This is the core of the wheel that turns a toothed belt back from a coil winder's ring to its drive pulley. Measured from the belt's mid-plane, it runs on two 6 × 13 × 5 mm ball bearings side by side, which reach 5 mm to each side on an axle that comes from the left, and it carries a polyurethane sleeve of 31.1 mm bore from 12 mm left to 6.5 mm right; a screw head 7.6 mm across clamps the inner rings from the right. The belt wraps the wheel by 204° with up to 18 N in each strand, a load of 2 × 18 × sin 102° = 35 N at about 2,500 rpm with quick starts and stops, in a dry workshop, for 200 machines a year.

The belt has to speed this wheel up at every start, so the core is light: about 12 cm³ of 6061 weighs 33 g, where steel would weigh 95.

It is a plain turned cylinder, 31 mm across and 19 long. The sleeve slips over it with 0.1 mm for glue, and the core covers the sleeve's whole length.

The bearing seat is bored 12 deep from the right with 0.015 interference. It ends at a shoulder of 11 mm bore, which stops the outer ring with 1 mm all round and keeps clear of the inner one. The 2 mm of seat left in front of the bearings takes in most of the screw head.

Rim and seat are cut in one set-up, because at 2,500 rpm any offset between them would make the belt's tension pulse. The glue gap still lets the sleeve sit up to 0.05 mm off centre, so its outside must be ground true to the bearing seat once the glue has set. Two bearings side by side share the 35 N and keep the wheel from tilting.

The model, in build123d:

```python
"""Top idler."""

import math
from functools import cache
from build123d import *

SEAT_PRESS = 0.015
PLASTIC_PRESS = 0.06
EDGE = 0.3
BEARING = {686: (6, 8.2, 13, 5), 688: (8, 10.6, 16, 5), 6900: (10, 13.8, 22, 6)}  # bore, inner ring, outside, width
ROLLER_W = 14
IDLER_LIP = (12.6, 0.5)
TOP_IDLER_CORE = 31
TOP_IDLER_W = 19


def on(frame, at, z=0, turn=0):
    return frame * Location((*at, z), (0, 0, turn))


WORLD = Location()


def sink(points, face, floor, spots, frame):
    """Holes of one section, given as (diameter, depth) points from the level `face` toward the level `floor`."""
    tool = revolve(section((0, face), *[(d, face + math.copysign(depth, floor - face)) for d, depth in points]), Axis.Z, mode=Mode.PRIVATE)
    with Locations(*[on(frame, at) for at in spots or [(0, 0)]]):
        add(tool, mode=Mode.SUBTRACT)


def bored(d, face, floor, *spots, frame=WORLD, lead=EDGE):
    """A seat, or a plain or tapped through hole, with a lead-in at the face."""
    depth = abs(floor - face)
    sink([(d + 2 * lead, 0), (d, lead), (d, depth), (0, depth)], face, floor, spots, frame)


def outline(points, radius=0):
    if sum(a[0] * b[1] - b[0] * a[1] for a, b in zip(points, [*points[1:], points[0]])) < 0:
        points = points[::-1]
    with BuildSketch() as sketch:
        Polygon(*points, align=None)
        if radius:
            fillet(sketch.vertices(), radius)
    return sketch.sketch


def section(*points):
    """Half of a turned piece, from (diameter, z) points."""
    return Plane.XZ * outline([(d / 2, z) for d, z in points])


def stepped(start, *steps, bore=0, edge=EDGE):
    """Half of a stepped shaft from z = start upward; each step is (diameter, z of its end). edge: the chamfer of both ends, or a pair."""
    points, z = [], start
    for d, end in steps:
        points += [(d, z), (d, end)]
        z = end
    if edge:
        (d0, z0), (d1, z1), (low, high) = points[0], points[-1], edge if isinstance(edge, tuple) else (edge, edge)
        points = [(d0 - 2 * low, z0), (d0, z0 + low), *points[1:-1], (d1, z1 - high), (d1 - 2 * high, z1)]
    return section((bore, start), *points, (bore, z))


IDLER_SEAT, IDLER_BORE = BEARING[686][3], BEARING[686][2] - 2  # two 686 lie side by side about the belt's mid-plane, z = 0; z points to the right


def idler(start, *steps, press=PLASTIC_PRESS, edge=0.5):
    with BuildPart() as wheel:
        revolve(stepped(start, *steps, bore=IDLER_BORE, edge=edge), Axis.Z)
        seat, (lip, ramp), face = BEARING[686][2] - press, IDLER_LIP, steps[-1][1]
        if press == PLASTIC_PRESS:
            revolve(section((0, -IDLER_SEAT), (seat, -IDLER_SEAT), (seat, IDLER_SEAT), (lip, IDLER_SEAT + ramp), (lip + 2 * EDGE, face), (0, face)), Axis.Z, mode=Mode.SUBTRACT)
        else:
            bored(seat, face, -IDLER_SEAT)
    return wheel.part


@cache
def make_top_idler():
    return idler(ROLLER_W / 2 - TOP_IDLER_W, (TOP_IDLER_CORE, ROLLER_W / 2), press=SEAT_PRESS)


result = make_top_idler()
```
